A floor tube props a pallet stop from behind, and this piece joins the two. Heights are from the floor. The tube is 50 mm square with a 4 mm wall, lies on the floor and ends squarely at this part's rear face. The stop is a beam 140 mm high in front of it. An M10 screw comes through the stop at 65 mm height, on the tube's centre line, and reaches 10 mm past its rear face; it must be worked from the front only. Pallets push the stop rearward with up to 2,000 N, at 70 mm height. The part may not be wider than the tube, because cables run beside it. Quantity: 200 a year, in a dry hall.

The screw arrives 15 mm above the tube's top, so the tube's end needs a plate that stands up behind the stop. It is 50 mm wide like the tube, 90 mm high and 10 mm thick, laser cut from S235 and welded across the tube's end, which it also closes.

An M10 thread goes right through at 65 mm. Ten millimetres is one full diameter of thread, so no nut is needed behind, and the hole's lower edge is 10 mm above the tube, so the tap runs out freely.

A pallet's push at 70 mm bends the plate over the tube's top edge: 2,000 x 20 = 40,000 N mm on a section of 50 x 10² / 6 = 833 mm³, or 48 N/mm². S235 bears that easily.

CAD program (CadQuery, mm):

```python
"""Upstand; y is the height from the floor, and z = 0 is the rear face, where the tube ends."""

import cadquery as cq

BEAM = 50
STOP_BOLT_Z = 65
UPSTAND = (90, 10)

# a tapped hole is drawn at its major diameter
result = (
    cq.Workplane("XY")
    .box(BEAM, UPSTAND[0], UPSTAND[1], centered=(True, False, False))
    .cut(cq.Workplane("XY").center(0, STOP_BOLT_Z).circle(10 / 2).extrude(UPSTAND[1]))
)
```
